Design the outer half of a small hinge for a folding acrylic window. Four hinges go in each product, 8,000 halves a year.

- The pin line runs 9.5 mm above the pane's face, because the panes fold flat on each other. Folded, the two hinge halves lie face to face in the 19 mm between the panes.
- The other half has one central knuckle, 16 mm wide.
- The pin is 4 mm steel, 32 mm long, with one end knurled to 4.2 mm. It must grip in this half and turn in the other.
- Two M4 screws come from behind through the pane, 12 and 33 mm from the pin line, and reach 5 mm into the part.
- On the upper two of the four, which never fold flat, a 27 × 12 × 3 mm rubber pad is stuck to the outer face, its middle 29.5 mm from the pin line. The folded window, when it is lifted, stops with its foot on these pads; allow for a hand that pushes on with 50 N at its far edge, 347 mm from the pin line.
- The whole window weighs about 4 kg; allow for one hinge taking all of it.

With 8,000 a year and threads, a pin bore and a hollow back to form, this is an injection moulding. Glass-filled PA6 holds the knurled pin and is strong enough: 40 N on one 8 mm knuckle is 40 / (4 × 8) = 1.3 MPa on the bore. The pads ask more of it: 50 N at the window's far edge presses them with 50 × 347 / 29.5 = 590 N. The pins pull about as hard on four knuckles, 6 mm from their necks of 8 × 4 mm: 590 / 4 × 6 / (8 × 4² / 6) = 41 MPa, where moist PA6 with 30% glass bears about 100 MPa. If only one pad lands, it is 83 MPa, which leaves little in hand.

The plate is 9 mm thick, so two of them fit in 19 mm with 1 mm to spare. It is 33 mm wide and reaches 40 mm from the pin, which leaves a seat for the pad. Solid, it would sink, so it is cored from the pane's side to walls of about 2 to 3.5 mm, with a 9.2 mm boss round each screw for a melted-in threaded insert.

Two knuckles, each 8 mm wide, straddle the other half's 16 mm with 0.25 mm of play a side. Their ends are drafted both ways from the pin line, and a side core forms the 4 mm bore, into which the knurl bites.

The model, in FreeCAD:

```python
"""Hinge fork."""

import FreeCAD as App
import Part
from FreeCAD import Vector
from math import acos, atan2, cos, degrees, hypot, radians, sin, sqrt, tan

SIDES = (-1, 1)
DRAFT = 1
SHUT_OFF = 4
AXIS_UP = 9.5
HINGE_W, HINGE_L, HINGE_T, BARREL_D, TONGUE_W, PIN_D = 33, 40, 9, 11, 16, 4
HINGE_ROOT, HINGE_WALL, HINGE_NECK, HINGE_BOSS, KNUCKLE_GAP = BARREL_D / 2 + 0.5, 2.5, 4, 9.2, 0.25
HINGE_SCREWS, INSERT_D, INSERT_L = (12, 33), 5, 6  # screwed from inside


def outline(arcs, z):
    """The wire at height z through arcs (x, y, radius, from, to) and the lines between them, drawn in by the draft; an arc without sweep is a corner."""
    inset = z * tan(radians(DRAFT))
    paths = []
    for x, y, radius, start, end in arcs:
        r = radius - inset if end >= start else radius + inset
        angles = [radians(a) for a in (start, (start + end) / 2, end)]
        paths.append([Vector(x + r * cos(a), y + r * sin(a), z) for a in angles])
    edges = []
    for i, path in enumerate(paths):
        last = paths[i - 1][2]
        if last.distanceToPoint(path[0]) > 1e-6:
            edges.append(Part.LineSegment(last, path[0]).toShape())
        if path[0].distanceToPoint(path[2]) > 1e-6:
            edges.append(Part.Arc(*path).toShape())
    return Part.Wire(edges)


def drafted(arcs, height):
    """A block on z = 0 that narrows upward by the draft."""
    return Part.makeLoft([outline(arcs, 0), outline(arcs, height)], True, True)


def prism(points, direction):
    """The polygon through the points, extruded."""
    return Part.Face(Part.makePolygon(points + points[:1])).extrude(direction)


def knuckle_room(x, width):
    """What lies between a knuckle's ends, which are drafted both ways from the pin."""
    wide = width / 2
    slim = wide - AXIS_UP * tan(radians(DRAFT))
    points = [(-slim, 0), (slim, 0), (wide, AXIS_UP), (slim, 2 * AXIS_UP), (-slim, 2 * AXIS_UP), (-wide, AXIS_UP)]
    return prism([Vector(x + dx, -HINGE_L / 2, z) for dx, z in points], Vector(0, HINGE_L, 0))


def hinge_root(z):
    """The (y, z) of a hinge plate's face toward the pin, along which the mould's parting climbs."""
    return HINGE_ROOT + (HINGE_T - z) * tan(radians(SHUT_OFF)), z


FORK_KNUCKLES = [(s * (HINGE_W + TONGUE_W) / 4, (HINGE_W - TONGUE_W) / 2 - 2 * KNUCKLE_GAP) for s in SIDES]
knuckles = FORK_KNUCKLES
bore = PIN_D

# barrel
neck = hinge_root(HINGE_T - HINGE_NECK)
section = [(0, neck[1]), neck, hinge_root(0), (HINGE_ROOT + 1.5, 0), hinge_root(HINGE_T), (BARREL_D / 2, AXIS_UP), (0, AXIS_UP)]
barrel = prism([Vector(-HINGE_W, y, z) for y, z in section], Vector(2 * HINGE_W, 0, 0))
neck_edges = [e for e in barrel.Edges if hypot(e.CenterOfMass.y - neck[0], e.CenterOfMass.z - neck[1]) < 0.01]
barrel = barrel.makeFillet(HINGE_WALL / 2, neck_edges)
pin_start, pin_axis = Vector(-HINGE_W, 0, AXIS_UP), Vector(1, 0, 0)
barrel = barrel.fuse(Part.makeCylinder(BARREL_D / 2, 2 * HINGE_W, pin_start, pin_axis)).removeSplitter()
barrel = barrel.cut(Part.makeCylinder(bore / 2, 2 * HINGE_W, pin_start, pin_axis))

# hollow, with its corners rounded by 1.5, also where the screw bosses meet its ends
round_r = 1.5
corner_x = HINGE_W / 2 - HINGE_WALL - 1 - round_r
low_y = HINGE_ROOT + HINGE_WALL + round_r
high_y = HINGE_L - 0.5 - HINGE_WALL - round_r
low_screw, high_screw = HINGE_SCREWS
boss_r = HINGE_BOSS / 2
low_x = sqrt((boss_r + round_r) ** 2 - (low_screw - low_y) ** 2)
high_x = sqrt((boss_r + round_r) ** 2 - (high_y - high_screw) ** 2)
low_a = degrees(atan2(low_screw - low_y, low_x))
high_a = degrees(atan2(high_y - high_screw, high_x))
mouth = [
    (-corner_x, low_y, round_r, 180, 270),
    (-low_x, low_y, round_r, -90, low_a),
    (0, low_screw, boss_r, 180 + low_a, -low_a),
    (low_x, low_y, round_r, 180 - low_a, 270),
    (corner_x, low_y, round_r, 270, 360),
    (corner_x, high_y, round_r, 0, 90),
    (high_x, high_y, round_r, 90, 180 + high_a),
    (0, high_screw, boss_r, high_a, -180 - high_a),
    (-high_x, high_y, round_r, -high_a, 90),
    (-corner_x, high_y, round_r, 90, 180),
]
hollow = drafted(mouth, HINGE_T - HINGE_WALL)
hollow = hollow.makeFillet(HINGE_WALL / 2, [e for e in hollow.Edges if e.CenterOfMass.z > HINGE_T - HINGE_WALL - 0.01])

# leaf, with a bowed end and corners rounded by 3
end_r = ((HINGE_W / 2 - 1) ** 2 + 1.5 ** 2) / (2 * 1.5)
end_y = HINGE_L - end_r
side = atan2(1, HINGE_L - 1.5 - BARREL_D / 2)
reach = HINGE_W / 2 * cos(side) + (BARREL_D / 2 - end_y) * sin(side) - 3
turn = side + acos(reach / (end_r - 3))
round_x, round_y = (end_r - 3) * cos(turn), end_y + (end_r - 3) * sin(turn)
side, turn = degrees(side), degrees(turn)
plan = [
    (HINGE_W / 2, BARREL_D / 2, 0, side, side),
    (round_x, round_y, 3, side, turn),
    (0, end_y, end_r, turn, 180 - turn),
    (-round_x, round_y, 3, 180 - turn, 180 - side),
    (-HINGE_W / 2, BARREL_D / 2, 0, 180 - side, 180 - side),
]
leaf = drafted(plan, HINGE_T)
leaf = leaf.makeFillet(2, [e for e in leaf.Edges if e.CenterOfMass.z > HINGE_T - 0.01 and e.CenterOfMass.y > HINGE_ROOT])
front = [(0, -1), hinge_root(-1), hinge_root(HINGE_T + 1), (0, HINGE_T + 1)]
leaf = leaf.cut(prism([Vector(-HINGE_W, y, z) for y, z in front], Vector(2 * HINGE_W, 0, 0)))
leaf = leaf.cut(hollow)
for y in HINGE_SCREWS:
    leaf = leaf.cut(Part.makeCylinder(INSERT_D / 2, INSERT_L + 1, Vector(0, y, 0)))
for knuckle in knuckles:
    leaf = leaf.fuse(barrel.common(knuckle_room(*knuckle)))

result = leaf.removeSplitter()
Part.show(result)
```
